In a drone's right wing, this frame joins the root to an equipment bay and the leading edge. Both skins are bonded to it.

x forward, y outboard from the centreline, z up from the chord plane, mm.

- Wing outside: leading edge x 150 at y 44, 139 at y 257; greatest half thickness 14.5 and 12.5. Skin and glue take 0.7.
- Main spar: front face x 50, with a pocket for a 3 × 12 tongue, 2.5 deep, at y 53. A window passes through its web from y 162 to 230, z −5 to 5. The spar slides over the fuselage's blade with 0.2 play to each side.
- Fuselage: face y 50, a 4 mm dowel projecting 8 at x 128. The wing's own 30 × 10 connector sits at x 92.
- Bay cover from below: opening x 63 to 130, y 68 to 194. M2 screws at x 66.5 (seat z −8) and 126.5 (z −5), y 71.5, 131, 190.5.
- Nacelle member: 3 × 6 tongue, 2 deep, at x 116, y 197.
- Cables run from the connector through the bay to the nacelle.
- The cover's servo pushes 43 N fore and aft.
- 300 a year.

The cover opens a large hole in the lower skin, so the frame has to replace the stiffness that the hole removes. I close the bay with a 3 mm rim at full wing height and bond both skins to it. Below, a 1.2 mm flange spreads round the opening to give the cut skin a wide glue face.

The servo's 43 N enters at six 9 mm bosses that hold melted-in M2 inserts. Three short ribs run from the rear bosses to the main spar. The outer one, nearest the servo, meets the spar at its window: at the 12 mm height of the other two, only 1 mm at its top and bottom would land there, 10 of 60 mm², and it would hardly tie its boss. So this rib has the full height inside the skins, about 24 mm, and lands some 7 mm above and below the window, about 70 mm² in all.

The root rib is 5 mm thick. It holds the connector, and a boss behind it takes the dowel in a 4.3 mm hole. The spar carries the wing's bending and the dowel stops twist. With 0.15 mm of play to each side against the spar's 0.2, the dowel also stops the wing fore and aft. Windows in the bay's inner and outer walls pass the cables.

Rim, root rib and leading edge come as one sintered PA12 piece, which saves bonded joints that would need jigging.

CAD program (CadQuery, mm):

```python
"""Right bay frame. It is drawn as the left one, with y outboard, and mirrored at the end: in the result, outboard is -y."""

import math
import cadquery as cq

WING_SKIN = 0.5
WING_BOND = 0.2
FIT = 0.1  # glue line round a bought part
TENON_FIT, TENON_TIP = 0.2, 0.4  # glue line round a sintered tenon, and its lead-in
LEAD_IN = 0.5
WING = [(44, 150, -78, 14.5, 12), (257, 139, -98, 12.5, 10), (387, 114, -55, 10.5, 8), (552, 82, -74, 7.5, 5.5), (606, 29, -81, 6, 5), (621, 8, -83, 5.5, 4.8), (625, -14, -83, 2.5, 2.2)]
WING_ROOT = 50
WING_EDGE = 1  # half thickness of the trailing edge
ROOT_RIB = (WING_ROOT, 55)
MAIN_SPAR_X = (46, 50)
EDGE_STRIP = 5
BAY_X, BAY_Y, BAY_WALL, BAY_CORNER = (60, 133), (65, 197), 3, 9
BAY_BOSSES = [(x, y) for x in (66.5, 126.5) for y in (71.5, 131, 190.5)]
BAY_BOSS_D = 9
BAY_SEAT_Z = (-8, -5)  # the cover's rear bosses stay under the line of the servo's screws
BAY_FLANGE = 6
HINGE_X, HINGE_SWEEP = 15.5, 5
MOTOR_X = 151
CROSS_MEMBER_X = (112, 119)
DOWEL_X = 128
DOWEL_D = 4
PLUG_X, PLUG_SIZE = 92, (30, 10)


def hinge_x(y):
    return HINGE_X - y * math.tan(math.radians(HINGE_SWEEP))


def station(y, rows=WING):
    a, b = next(((a, b) for a, b in zip(rows, rows[1:]) if y <= b[0]), rows[-2:])
    return tuple(u + (v - u) * (y - a[0]) / (b[0] - a[0]) for u, v in zip(a, b))


def block(x, y, z, r=0, edges="|Z"):
    """A box between three pairs of limits; r rounds its upright edges."""
    (x0, x1), (y0, y1), (z0, z1) = x, y, z
    body = cq.Workplane(origin=(x0, y0, z0)).box(x1 - x0, y1 - y0, z1 - z0, centered=False)
    return body.edges(edges).fillet(r) if r else body


def span(half, middle=0):
    return (middle - half, middle + half)


def foil(y, nose, tail, crest, half, hip_x, edge):
    """A symmetric wing section: curved from the nose to the hip, straight from there to a blunt tail."""
    run = nose - hip_x
    top = [(hip_x + run * along, z) for along, z in ((0, half), (0.25, half + (crest - half) * 0.7), (0.5, crest), (0.72, crest * 0.92), (0.9, crest * 0.64), (0.98, crest * 0.3))]
    points = top + [(nose, 0)] + [(x, -z) for x, z in top[::-1]]
    return (
        cq.Workplane("XZ", origin=(0, y, 0))
        .spline(points, parameters=[0, 2.5, 5, 7.2, 9.1, 10.3, 11, 11.7, 12.9, 14.8, 17, 19.5, 22])
        .lineTo(tail, -edge)
        .lineTo(tail, edge)
        .close()
        .val()
    )


def subdivided(rows, step):
    return [tuple(u + (v - u) * k / n for u, v in zip(a, b)) for a, b in zip(rows, rows[1:]) for n in [math.ceil((b[0] - a[0]) / step)] for k in range(n)] + [rows[-1]]


def corner_drop(slope):
    """How far an inner corner lies under the outer one, in walls, where a sloping wall meets an upright end."""
    return math.hypot(1, slope) - slope


def wing_body(inset):
    """The wing through its stations, less an inset. What lies under the skin keeps further from a swept edge."""
    rows = WING if inset < 1 else WING[:-1]
    sweeps = [math.hypot(1, (b[1] - a[1]) / (b[0] - a[0])) for a, b in zip(rows, rows[1:])]
    leans = [min(max(sweeps[max(k - 1, 0):k + 1]), 3) for k in range(len(rows))]
    ends = [-inset, *[0] * (len(rows) - 2), -inset]
    drops = [*[inset] * (len(rows) - 1), inset * corner_drop((rows[-2][3] - rows[-1][3]) / (rows[-1][0] - rows[-2][0]))]
    rows = [
        (y + end, nose - inset * lean, tail + inset, crest - drop, half - drop, min(hinge_x(y), nose - 20))
        for (y, nose, tail, crest, half), lean, end, drop in zip(rows, leans, ends, drops)
    ]
    return cq.Solid.makeLoft([foil(*row, max(WING_EDGE - inset, 0.1)) for row in subdivided(rows, 75)], True)


BAY_OPENING = ((BAY_X[0] + BAY_WALL, BAY_X[1] - BAY_WALL), (BAY_Y[0] + BAY_WALL, BAY_Y[1] - BAY_WALL))
WING_ROOM = WING_SKIN + WING_BOND
DEEP = span(16)


def leading_edge(ys):
    return [(station(y)[1] - EDGE_STRIP, y) for y in ys] + [(station(y)[1] + 2, y) for y in ys[::-1]]


def rib_window(x, y, half):
    """A lightening hole through a rib, between two places along the chord."""
    return block(x, y, span(half), min(half - 0.2, 3), "|Y")


def tenon():
    """The root rib's end, which enters the main spar."""
    (width, height), depth = (3, 12), 2.5
    x = MAIN_SPAR_X[1]
    body = block((x - depth, x + 1), span(width / 2, ROOT_RIB[0] + 3), span(height / 2))
    return body.faces("<X").edges().chamfer(TENON_TIP)


def mortise():
    """The socket for the cross member's end."""
    (width, height), depth = (3, 6), 2
    x, y = sum(CROSS_MEMBER_X) / 2 + 0.5, BAY_Y[1]
    return block(span(width / 2 + TENON_FIT, x), (y - depth - TENON_FIT, y + 1), span(height / 2 + TENON_FIT))


def bay_frame():
    """The left wing's root rib, the rim of its equipment bay, and the inner leading edge, on which both skins are bonded."""
    flange = block(
        (BAY_X[0] - BAY_FLANGE, MOTOR_X), (BAY_Y[0] - BAY_FLANGE, BAY_Y[1] + BAY_FLANGE), (DEEP[0], 0), BAY_CORNER
    ).cut(wing_body(WING_ROOM + 1.2))

    frame = (
        block((MAIN_SPAR_X[1], MOTOR_X), ROOT_RIB, DEEP)
        .union(block((DOWEL_X - 6, DOWEL_X + 6), (WING_ROOT, BAY_Y[0] + 1), span(5)))
        .union(block((BAY_X[0] + BAY_CORNER, BAY_X[0] + BAY_CORNER + 3), (WING_ROOT, BAY_Y[0] + 1), span(6)))
        .union(block(BAY_X, BAY_Y, DEEP, BAY_CORNER))
    )
    for (x, y), height in zip(BAY_BOSSES[:3], (span(6), span(6), DEEP)):  # the outer rib lands above and below the main spar's window
        frame = frame.union(block((MAIN_SPAR_X[1], x), span(2.5, y), height))
    frame = frame.union(flange)
    edge = (
        cq.Workplane(origin=(0, 0, DEEP[0]))
        .polyline(leading_edge((WING_ROOT, BAY_Y[1] + BAY_FLANGE)))
        .close()
        .extrude(DEEP[1] - DEEP[0])
    )
    frame = frame.union(edge).cut(block(*BAY_OPENING, DEEP, BAY_CORNER - BAY_WALL))
    for bosses, z in zip((BAY_BOSSES[:3], BAY_BOSSES[3:]), BAY_SEAT_Z):
        frame = frame.union(
            cq.Workplane(origin=(0, 0, z)).pushPoints(bosses).circle(BAY_BOSS_D / 2).extrude(2 * DEEP[1])
        )
    frame = frame.intersect(wing_body(WING_ROOM))

    frame = frame.union(tenon()).cut(mortise())
    inserts = (
        cq.Workplane(origin=(0, 0, DEEP[0])).pushPoints(BAY_BOSSES).circle(3 / 2).extrude(DEEP[1] - DEEP[0])
    )  # M2 heat-set inserts
    frame = frame.cut(inserts)
    frame = (
        frame.copyWorkplane(cq.Workplane("XZ", origin=(DOWEL_X, WING_ROOT, 0)))
        .pushPoints([(0, 0)])
        .cskHole(DOWEL_D + 0.3, DOWEL_D + 0.3 + 2 * LEAD_IN, 90, depth=20)
    )
    return (
        frame.cut(block(span(PLUG_SIZE[0] / 2 + FIT, PLUG_X), (WING_ROOT, ROOT_RIB[1] + 1), span(PLUG_SIZE[1] / 2 + FIT)))
        .cut(rib_window((PLUG_X - 14, PLUG_X + 24), (BAY_Y[0] - 1, BAY_Y[0] + BAY_WALL + 0.5), 5))
        .cut(rib_window((101, 112), (BAY_Y[1] - BAY_WALL - 1, BAY_Y[1] + 1), 6))
    )


result = bay_frame().mirror("XZ", (0, 0, 0))
```
